Three slotted light barriers tell a lift where it is. Design what interrupts them.

It goes on the flat front face of the carriage plate, on two M3 threads 10 mm apart in a level row. Take the first thread as datum. The plate's edge is 20 mm to the side of it. The barriers' slots are 5 mm wide and slant back past that edge, at 27° to the plate's face. Their mouth is 24.9 mm to the side and 0.2 mm behind the face; their floor is 29.8 mm to the side and 2.7 mm behind.

With the carriage down, the threads are 107 mm above the base. The beams are at 98, 121 and 472 mm. Travel is 356 mm, and the outer two must trip 1 mm beyond each end. No load except its own weight, at 250 mm/s. 300 a year.

The height follows from the beams. They are 472 − 98 = 374 mm apart, and the carriage moves 356 + 2 mm between trips, which leaves 16 mm. With the threads 8 mm up from its lower edge, the flag spans 99 to 115 mm when the carriage is down, so both limits trip 1 mm late as asked.

It is cut by laser from 0.91 mm stainless 304 and bent once. That is stiff enough for a piece with no load, and it needs no paint that could flake.

The flat leg is 29.1 mm long and passes the plate's edge before the bend starts. The 27° bend, with a 1.5 mm inside radius, then turns a 5.5 mm leg into line with the slots. It reaches about 4.5 mm into them, stops 1 mm short of the floor and has 2 mm on each side. Two 3.4 mm holes take the screws. It is tumbled to take off burrs.

The part in CadQuery (millimetres):

```python
"""Flag. The origin is the lower corner of its front, at the end away from the bend; the first thread is at x = 6, y = 8.
x runs toward the plate's edge, y up, and z back to the plate, whose face is at z = 0.91."""

import math

import cadquery as cq

CLEARANCE = {1.6: 1.8, 2: 2.4, 2.5: 2.9, 3: 3.4, 4: 4.5, 5: 5.5, 6: 6.6}
SPINE_ANGLE = -45
SEAM_ANGLE = 18
FLAG_W = 16
FLAG_T = 0.91
FLAG_LEGS = (29.1, 5.5)
FLAG_R = 1.5
FLAG_HOLES = [(6, 8), (16, 8)]
FLAG_BEND = 90 - (SEAM_ANGLE - SPINE_ANGLE)

bend_x = math.sin(math.radians(FLAG_BEND))
bend_z = 1 - math.cos(math.radians(FLAG_BEND))
outer_r = FLAG_R + FLAG_T

flag = (
    cq.Workplane("XZ")
    .lineTo(FLAG_LEGS[0], 0)
    .tangentArcPoint((outer_r * bend_x, outer_r * bend_z))
    .polarLine(FLAG_LEGS[1], FLAG_BEND)
    .polarLine(FLAG_T, FLAG_BEND + 90)
    .polarLine(FLAG_LEGS[1], FLAG_BEND + 180)
    .tangentArcPoint((-FLAG_R * bend_x, -FLAG_R * bend_z))
    .lineTo(0, FLAG_T)
    .close()
    .extrude(-FLAG_W)
    .copyWorkplane(cq.Workplane("XY", origin=(0, 0, FLAG_T)))
    .pushPoints(FLAG_HOLES)
    .hole(CLEARANCE[3], FLAG_T)
)

result = flag
```
